This piece carries the last planets of a robot joint's reducer and drives the robot's link. Heights run from the face that meets the link.
- Link: eight M4 screws evenly spaced on a 33 mm circle; four 4 mm dowels on it, midway between every other pair.
- Ball bearings: 40 × 50 × 6 from 1.5 mm, 40 × 52 × 7 from 19.6 mm. An M40 × 0.75 nut preloads them, from 26.6 to 29 mm.
- Four planets, 16.8 mm across, from 8.6 to 18.6 mm, 15.2 mm off the axis, on 6 × 17.8 pins with 0.5 mm shims at both faces.
- A 16.8 mm sun comes in from the rear, on a shim whose underside is at 7.5 mm.
- Another carrier sweeps 36 mm across, from 24.9 mm back.
- A 2.49 mm sensor rod stands on the axis, foot at 2.5 mm.
- Loads: 130 N m for 2 s; 42 N m of tilt.
- Low mass; 600 a year.

Each pin takes 130 / (4 × 0.0152) = 2.1 kN. I hold it at both ends, with about 2.9 mm of contact at each, so the holes see 2140 / (2 × 6 × 2.9) = 61 MPa. Aluminium 7075-T6 bears that and is far lighter than steel.

Flange and carrier are one turned piece, so no joint lies between the two bearings. Four milled windows, 17.8 mm wide and 11.2 mm high, let the planets in from the side, and the four legs left between them tie front and rear together. Both bearing seats and the rod's hole are cut in one chucking.

The front seat needs 40.01 mm, for a press fit. The rear one is turned to 39.97 mm: the pins end inside it, and I expect them to swell it by about 0.02 mm, yet the ring must still slide under the nut. The pins' other ends lie inside the front seat, behind the same 1.8 mm of wall, so if turned to 40.01 mm that seat would grow to about 40.03 mm and could use up its bearing's play. It is turned to 39.99 mm instead, to end at 40.01 mm with the pins in. A 2.5 mm hole from the front face to each pin lets a punch drive it out.

CAD program (CadQuery, mm):

```python
"""Output flange. Flange and second carrier in one, with a bearing at each end. The planets go in through its windows."""

import math
import cadquery as cq

EDGE = 0.3  # broken edges and lead-ins
LEAD = 0.5  # lead-ins of the large spigots, and outer edges
PRESS = 0.03  # how much a pressed shaft is over its hole
PIN_PRESS = 0.02  # the same for the sensor rod
PIN_SWELL = 0.02  # how much the second pins, once pressed in, swell both bearings' seats
END_PLAY = 0.1  # each side of a planet or sun
PITCH = {2: 0.4, 2.5: 0.45, 3: 0.5, 4: 0.7}  # ISO metric coarse
THREAD_RELIEF = (1.1, 0.55)
DRILL_POINT = 118
OUTPUT_BEARING = (40, 50, 6)  # 6708-2RS, in front of the second planets; C3, as both of its rings are pressed
CARRIER_BEARING = (40, 52, 7)  # 6808, behind them; back to back, the pair bears a tilting moment of 95 N m
ROD_BEARING = (2.5, 6, 2.6)  # 682X, shielded
OUTPUT_SEAT_D = OUTPUT_BEARING[0] + 0.01 - PIN_SWELL  # k5 with the pins in
CARRIER_SEAT_D = CARRIER_BEARING[0] - 0.01 - PIN_SWELL  # g5 with the pins in: the ring slides under the nut
SECOND_SHIM = (6, 12, 0.5)  # DIN 988
SUN_SHIM = (10, 16, 1)  # DIN 988
SECOND_PIN = (6, 17.8)  # needle roller DIN 5402, within h5
SECOND_SUN = (0.8, 19, 0)  # module, teeth, shift
SECOND_PLANET = SECOND_SUN
SECOND_PLANETS = 4
SECOND_FACE = 10
SECOND_R = SECOND_SUN[0] * (SECOND_SUN[1] + SECOND_PLANET[1]) / 2
TOOTH_EDGE = 0.2
COLLAR_D, COLLAR_H, FLANGE_H = 43, 1.5, 8
OUTPUT_THREAD, OUTPUT_PCD, OUTPUT_HOLES = 4, 33, 8  # output face 8 x M4 on 33
OUTPUT_THREAD_H, OUTPUT_HOLE_H = 6, 7.1
OUTPUT_DOWEL_D, OUTPUT_DOWEL_H = 4, 6  # output face 4 x 4 H7 on the same circle
LEG_ANGLE = 180 / SECOND_PLANETS  # the carrier's legs stand between the planets
PLANET_WINDOW_W, PLANET_WINDOW_CORNER, PLANET_WINDOW_FROM = 17.8, 1.6, 6
ROOF_T, ROOF_BORE, RIM_BORE = 3.5, 17.2, 37  # the second sun passes the roof, and the first carrier nests in the rim
ROOF_CLEAR = 0.4  # from the upper shims to the rear bearing
KNOCK_OUT_D, ROD_FLOOR = 2.5, 2.5  # a punch reaches each pin; flange left under the rod
NUT_H = 2.4
NUT_TRAVEL = 0.4  # spare thread, for the bearings' widths and their play
ROD_D = ROD_BEARING[0] - 0.01  # it slides in its bearing
Z_SECOND = FLANGE_H + SECOND_SHIM[2] + END_PLAY
Z_SUN_SHIM = Z_SECOND - END_PLAY - SUN_SHIM[2]
Z_ROOF = Z_SECOND + SECOND_FACE + END_PLAY + SECOND_SHIM[2]
Z_SECOND_PIN = (FLANGE_H + Z_ROOF - SECOND_PIN[1]) / 2
Z_CARRIER_BEARING = Z_ROOF + ROOF_CLEAR
Z_NUT = Z_CARRIER_BEARING + CARRIER_BEARING[2]
Z_RIM = Z_NUT + NUT_H
NUT_THREAD_FROM = Z_NUT - NUT_TRAVEL


def chamfered(corners):
    """The points of a section, with its chamfers cut."""
    points = []
    for k, corner in enumerate(corners):
        here = corner[:2]
        if len(corner) == 2:
            points.append(here)
            continue
        for other in (corners[k - 1][:2], corners[(k + 1) % len(corners)][:2]):
            share = corner[2] / math.dist(here, other)
            points.append(tuple(a + (b - a) * share for a, b in zip(here, other)))
    return points


def turned(corners):
    return cq.Workplane("XZ").polyline(chamfered(corners)).close().revolve(360, (0, 0, 0), (0, 1, 0))


def hole(d, depth, mouth=EDGE, pointed=False):
    """A hole down from z = 0 with a chamfered mouth, to be subtracted."""
    point = pointed * d / 2 / math.tan(math.radians(DRILL_POINT / 2))
    return turned([(0, 0), (d / 2 + mouth, 0), *([(d / 2, -mouth)] if mouth else []), (d / 2, -depth), (0, -depth - point)])


def tapped_hole(d, thread, depth):
    """A thread at its major diameter, which runs on in its tap drill to depth."""
    return hole(d, thread, 0.1).union(hole(d - PITCH[d], depth, 0))


def from_below(tool):
    return tool.rotate((0, 0, 0), (1, 0, 0), 180)


def around(tool, radius, count, start=0):
    """Copies of a tool, evenly spaced about the z axis."""
    return cq.Workplane("XY").polarArray(radius, start, 360, count).eachpoint(lambda loc: tool.val().moved(loc))


front, rear, (relief_w, relief_h) = OUTPUT_SEAT_D / 2, CARRIER_SEAT_D / 2, THREAD_RELIEF
roof_top = Z_ROOF + ROOF_T
flange = turned([
    (0, 0), (COLLAR_D / 2, 0, LEAD), (COLLAR_D / 2, COLLAR_H), (front, COLLAR_H), (front, FLANGE_H - LEAD), (rear, FLANGE_H),
    (rear, NUT_THREAD_FROM - relief_w), (rear - relief_h, NUT_THREAD_FROM - relief_w), (rear - relief_h, NUT_THREAD_FROM), (rear, NUT_THREAD_FROM),
    (rear, Z_RIM, LEAD), (RIM_BORE / 2, Z_RIM, TOOTH_EDGE), (RIM_BORE / 2, roof_top), (ROOF_BORE / 2, roof_top, LEAD), (ROOF_BORE / 2, Z_SUN_SHIM), (0, Z_SUN_SHIM)])

window = (
    cq.Workplane("YZ", origin=(PLANET_WINDOW_FROM, 0, (FLANGE_H + Z_ROOF) / 2))
    .rect(PLANET_WINDOW_W, Z_ROOF - FLANGE_H)
    .extrude(front)
    .edges("|X")
    .fillet(PLANET_WINDOW_CORNER)
)
rod_hole = hole(ROD_D - PIN_PRESS, Z_SUN_SHIM - ROD_FLOOR).translate((0, 0, Z_SUN_SHIM))
pin_hole = (
    hole(SECOND_PIN[0] - PRESS, roof_top - Z_SECOND_PIN, TOOTH_EDGE)
    .union(hole(KNOCK_OUT_D, roof_top, 0))
    .translate((0, 0, roof_top))
)
output_hole = from_below(tapped_hole(OUTPUT_THREAD, OUTPUT_THREAD_H, OUTPUT_HOLE_H))
dowel_hole = from_below(hole(OUTPUT_DOWEL_D, OUTPUT_DOWEL_H, pointed=True))

result = (
    flange
    .cut(around(window, 0, SECOND_PLANETS))
    .cut(rod_hole)
    .cut(around(pin_hole, SECOND_R, SECOND_PLANETS))
    .cut(around(output_hole, OUTPUT_PCD / 2, OUTPUT_HOLES, LEG_ANGLE / 2))
    .cut(around(dowel_hole, OUTPUT_PCD / 2, SECOND_PLANETS, LEG_ANGLE))
)
```
